Design the rotor that moves the air in a 40 mm axial fan running at 17,000 rpm, anticlockwise seen from the inlet. It is carried by a motor can of 19.6 mm diameter, whose closed front lies 3.8 mm behind the fan's inlet face and whose rim lies at 22.0 mm. The duct around it narrows from 19.05 mm radius near the inlet to 18.8 mm at 22.5 mm, where three fixed struts begin. Air to 60 °C passes from inlet to outlet; the material must be V-0. The finished rotor has to be balanced to G6.3, and 500,000 are needed yearly.

Speed and heat call for a stiff plastic, and the volume for a mould without slides. I choose PBT-GF30 V0 and five blades of 62° each. They cover 310°, so none overlaps its neighbour along the axis and the mould pulls straight.

The tips run at 18.4 mm radius, 0.4 to 0.6 mm from the duct. Each blade steepens toward its tail, to turn the air gradually. It thins from 2.3 mm at the root to 1.6 mm at the tip, measured along the axis. A blade of about 0.3 g pulls with 0.0003 x 0.0148 x 1780² = 14 N, under 1 MPa at its root.

The hub slides over the can and is bonded. Five ribs with straight crests leave 0.02 mm a side and centre it, while the drafted bore between them holds the glue. Ten pockets in the nose and a ring inside the rear rim take balancing putty in two planes.

The part in FreeCAD (millimetres):

```python
"""Impeller."""

import math
import FreeCAD as App
import Part
from FreeCAD import Vector

CAN_D = 19.6
CAN_X = 3.8
HUB_R, HUB_WALL, HUB_X, HUB_END, HUB_NOSE_R, HUB_DRAFT, GLUE_GAP = 11.2, 1.3, 2.2, 21.5, 1.5, 1, 0.1
HUB_RIBS, HUB_RIB, HUB_PLAY = 5, 0.6, 0.04  # ribs with straight crests centre the hub along the can
PUTTY_POCKETS, PUTTY_AT, PUTTY_POCKET, PUTTY_DEPTH, PUTTY_RING_R, PUTTY_RING = 10, 7.6, (2.4, 3), 0.7, 10.35, 2
BLADES, BLADE_SPAN, BLADE_X, BLADE_RISE, CAMBER, TIP_R = 5, 62, 6.3, 13.5, 0.3, 18.4
BLADE_START, BLADE_ROOT_T, BLADE_TIP_T = 5, 2.3, 1.6
AEROFOIL = [0.4, 0.9, 1, 1, 1, 0.95, 0.9, 0.85, 0.8, 0.7, 0.6]  # shares of the thickness, from nose to tail


def tan(degrees):
    return math.tan(math.radians(degrees))


def about_x(body, angle):
    """The body turned about the fan's axis."""
    return body.rotated(Vector(0, 0, 0), Vector(1, 0, 0), angle)


def outline(points):
    """A closed wire through (x, radius) points in the XY plane."""
    return Part.makePolygon([Vector(x, r, 0) for x, r in points + points[:1]])


def rectangle(x, y, width, height):
    """A wire across the axis at x, centred on y, width along Y and height along Z."""
    w, h = width / 2, height / 2
    corners = [(-w, -h), (w, -h), (w, h), (-w, h), (-w, -h)]
    return Part.makePolygon([Vector(x, y + dy, dz) for dy, dz in corners])


def blade_rows():
    """A blade's radial sections: the angle of each, the x of its middle, and its share of the thickness."""
    rows = [(k / (len(AEROFOIL) - 1), full) for k, full in enumerate(AEROFOIL)]
    return [(BLADE_SPAN * s, BLADE_X + BLADE_RISE * s * (1 - CAMBER + CAMBER * s), full) for s, full in rows]


root, bore, ring_x = HUB_R - HUB_WALL / 2, CAN_D / 2 + GLUE_GAP, HUB_END - PUTTY_RING

blade_wires, pad_wires = [], []
pad_end = HUB_END + 1  # the pads run past the hub's end and are trimmed flat there
for angle, x, full in blade_rows():
    thick, thin = full * BLADE_ROOT_T / 2, full * BLADE_TIP_T / 2
    blade_wires.append(about_x(
        outline([(x - thick, root), (x + thick, root), (x + thin, TIP_R), (x - thin, TIP_R)]), angle))
    # behind each blade the hub's draft runs the other way
    pad_wires.append(about_x(
        outline([
            (x, root - 0.1), (pad_end, root - 0.1),
            (pad_end, HUB_R + 0.05 + (HUB_END - pad_end) * tan(HUB_DRAFT)),
            (x, HUB_R + 0.05 + (HUB_END - x) * tan(HUB_DRAFT)),
        ]), angle))
blade = Part.makeLoft(blade_wires, True, False, False, 8)
pad = Part.makeLoft(pad_wires, True, False, False, 8)
pad = pad.common(Part.makeCylinder(2 * HUB_R, HUB_END, Vector(0, 0, 0), Vector(1, 0, 0)))

rib_foot = (CAN_D + HUB_PLAY) / 2
rib_y = (rib_foot + root) / 2
rib = Part.makeLoft([
    rectangle(CAN_X, rib_y, root - rib_foot, HUB_RIB),
    rectangle(ring_x, rib_y, root - rib_foot, HUB_RIB / 2),
], True)

profile = outline([
    (HUB_X, 0), (CAN_X, 0), (CAN_X, bore), (ring_x, bore + (ring_x - CAN_X) * tan(HUB_DRAFT)), (ring_x, PUTTY_RING_R - 0.05),
    (HUB_END, PUTTY_RING_R), (HUB_END, HUB_R), (HUB_X, HUB_R - (HUB_END - HUB_X) * tan(HUB_DRAFT)),
])
impeller = Part.Face(profile).revolve(Vector(0, 0, 0), Vector(1, 0, 0), 360)
nose = min(impeller.Faces, key=lambda face: face.CenterOfMass.x)
impeller = impeller.makeFillet(HUB_NOSE_R, nose.Edges)
impeller = impeller.multiFuse([about_x(rib, k * 360 / HUB_RIBS) for k in range(HUB_RIBS)])

# the pocket's corners are rounded about the same centres from mouth to floor
corner_r = 0.6
width, height = PUTTY_POCKET[0] - 2 * corner_r, PUTTY_POCKET[1] - 2 * corner_r
pocket = Part.makeLoft([
    rectangle(HUB_X, PUTTY_AT, width, height).makeOffset2D(corner_r),
    rectangle(HUB_X + PUTTY_DEPTH, PUTTY_AT, width, height).makeOffset2D(corner_r - PUTTY_DEPTH * tan(3)),
], True)
for k in range(PUTTY_POCKETS):
    impeller = impeller.cut(about_x(pocket, k * 360 / PUTTY_POCKETS))

for k in range(BLADES):
    angle = BLADE_START + k * 360 / BLADES
    impeller = impeller.multiFuse([about_x(pad, angle), about_x(blade, angle)])

result = impeller.removeSplitter()
Part.show(result)
```
